A removable foam wing panel needs a hard piece inside, near its root, that spreads the forces of its fittings into the foam. Positions are from the spar's axis, forward positive; heights are from the chord plane.

- Spar: 8 mm tube, 1 mm above the chord plane. It slides through each time the wing is fitted.
- Locating pin: 4 mm, bonded, at +80 mm and height 0.
- Lug for the wing screw: 14 mm wide, 4 thick, centred at +23 mm, from −4 to 0 in height, bonded.
- Room between the foam skins: −6.6 to +8.9 mm at +108; −6.7 to +10.7 at +48; −4.2 to +8.1 at −12.
- The panel's 31 N of lift acts about 30 mm ahead of the spar. In a landing the lug pulls with 12 N along the span.
- Two per airplane: 3,000 a year, the same piece on both sides.

Three fittings have to keep their distances, and the rest is bonding area. A flat rib of 2 mm birch plywood, cut by laser, gives both.

It is 120 mm long, from 108 mm ahead of the spar to 12 behind, with curved edges 0.2 mm inside the foam skins. It is 12 to 17 mm high.

The lift twists the panel about the spar with 31 × 30 = 930 N·mm. The pin, 80 mm ahead, holds that with 12 N, little for a bonded 4 mm pin.

The spar's hole is 8.3 mm, for sliding. The pin's is 4.2 mm, for a glue line. The lug's slot has 0.3 mm of play.

The wing is thin below the chord plane, so only about 1.5 mm of wood remains under the lug and the spar. The foam bonded round the rib has to support those strips. Between pin and lug there is wood to spare, and a slot of 32 × 8 mm lightens it.

CAD program (build123d, mm):

```python
"""Root rib. x runs aft from the airplane's nose, with the spar's axis at 360; y runs up from the floor, with the chord plane at 96."""

import math
from bisect import bisect
from build123d import *

WING_Z = 96  # chord plane of the wing
PLY = 2
PLAY = 0.3
BOND = 0.1
TIP_X = 486
WING = [(26, 169, 480, 38), (33, 184, 480, 31), (40, 196, 479, 26.5), (47, 208, 470, 24), (57, 222, 458, 22.5), (72, 240, 454, 21.5), (106, 269, 453.5, 19.5),
        (140, 297, 453, 18), (157, 310.5, 453, 17.6), (174, 317.5, 453, 17.3), (200, 321, 452, 16.8), (TIP_X, 353.5, 440.5, 11)]
CAMBER, SKIN = 0.008, 3.5
TRAILING_EDGE = 3.2  # foam fills no thinner edge
SPAR_S = 360
SPAR_Z = 97
SPAR_D = 8
PIN_S = 280
PIN_D = 4
LUG_S = 337
LUG_W = 14
LUG_T = 4
RIB_X, RIB_S = 45, (252, 372)


def eased(rows, at):
    """The row at that value of the first column, on curves that pass through the rows and never overshoot them."""
    steps = [b[0] - a[0] for a, b in zip(rows, rows[1:])]
    rates = [[(v - u) / h for u, v in zip(a, b)] for a, b, h in zip(rows, rows[1:], steps)]
    slopes = [rates[0], *([2 * p * q / (p + q) if p * q > 0 else 0 for p, q in zip(a, b)] for a, b in zip(rates, rates[1:])), rates[-1]]
    k = min(max(bisect([row[0] for row in rows], at) - 1, 0), len(steps) - 1)
    h, t = steps[k], (at - rows[k][0]) / steps[k]
    return [(1 + 2 * t) * (1 - t) ** 2 * a + t * (1 - t) ** 2 * h * p + t * t * (3 - 2 * t) * b + t * t * (t - 1) * h * q
            for a, b, p, q in zip(rows[k], rows[k + 1], slopes[k], slopes[k + 1])]


def foil_half(u, thick, edge):
    """Half the thickness of a NACA four-digit section with a blunt trailing edge, at the share u of its chord."""
    return 5 * thick * (0.2969 * math.sqrt(u) - 0.126 * u - 0.3516 * u ** 2 + 0.2843 * u ** 3 - 0.1036 * u ** 4) + edge / 2 * u


def foil_point(u, side, chord, thick, camber=CAMBER, edge=TRAILING_EDGE):
    return u * chord, side * foil_half(u, thick, edge) + 4 * camber * chord * u * (1 - u)


def slots(*spans):
    """Slots with play, here for the lug: x from and to, y from and to."""
    with BuildSketch() as sketch:
        for x0, x1, y0, y1 in spans:
            with Locations(((x0 + x1) / 2, (y0 + y1) / 2)):
                Rectangle(abs(x1 - x0) + PLAY, abs(y1 - y0) + PLAY)
    return sketch.sketch


def rib_outline():
    _, le, te, thick = eased(WING, RIB_X + PLY)
    shares = [(RIB_S[0] + (RIB_S[1] - RIB_S[0]) * k / 2 - le) / (te - le) for k in range(3)]
    top, bottom = ([(le + aft, WING_Z + up - side * (SKIN + 0.2)) for aft, up in (foil_point(u, side, te - le, thick) for u in shares)] for side in (1, -1))
    with BuildSketch() as sketch:
        with BuildLine():
            ThreePointArc(*top)
            ThreePointArc(*bottom)
            Line(top[0], bottom[0])
            Line(top[2], bottom[2])
        make_face()
    return sketch.sketch


with BuildPart() as part:
    with BuildSketch():
        add(rib_outline())
        add(slots((LUG_S - LUG_W / 2, LUG_S + LUG_W / 2, WING_Z - LUG_T, WING_Z)), mode=Mode.SUBTRACT)
        with Locations((PIN_S, WING_Z)):
            Circle(PIN_D / 2 + BOND, mode=Mode.SUBTRACT)
        with Locations((SPAR_S, SPAR_Z)):
            Circle((SPAR_D + PLAY) / 2, mode=Mode.SUBTRACT)
        with Locations(((PIN_S + LUG_S) / 2 - 2, SPAR_Z)):
            SlotOverall(32, 8, mode=Mode.SUBTRACT)
    extrude(amount=PLY)

result = part.part
```
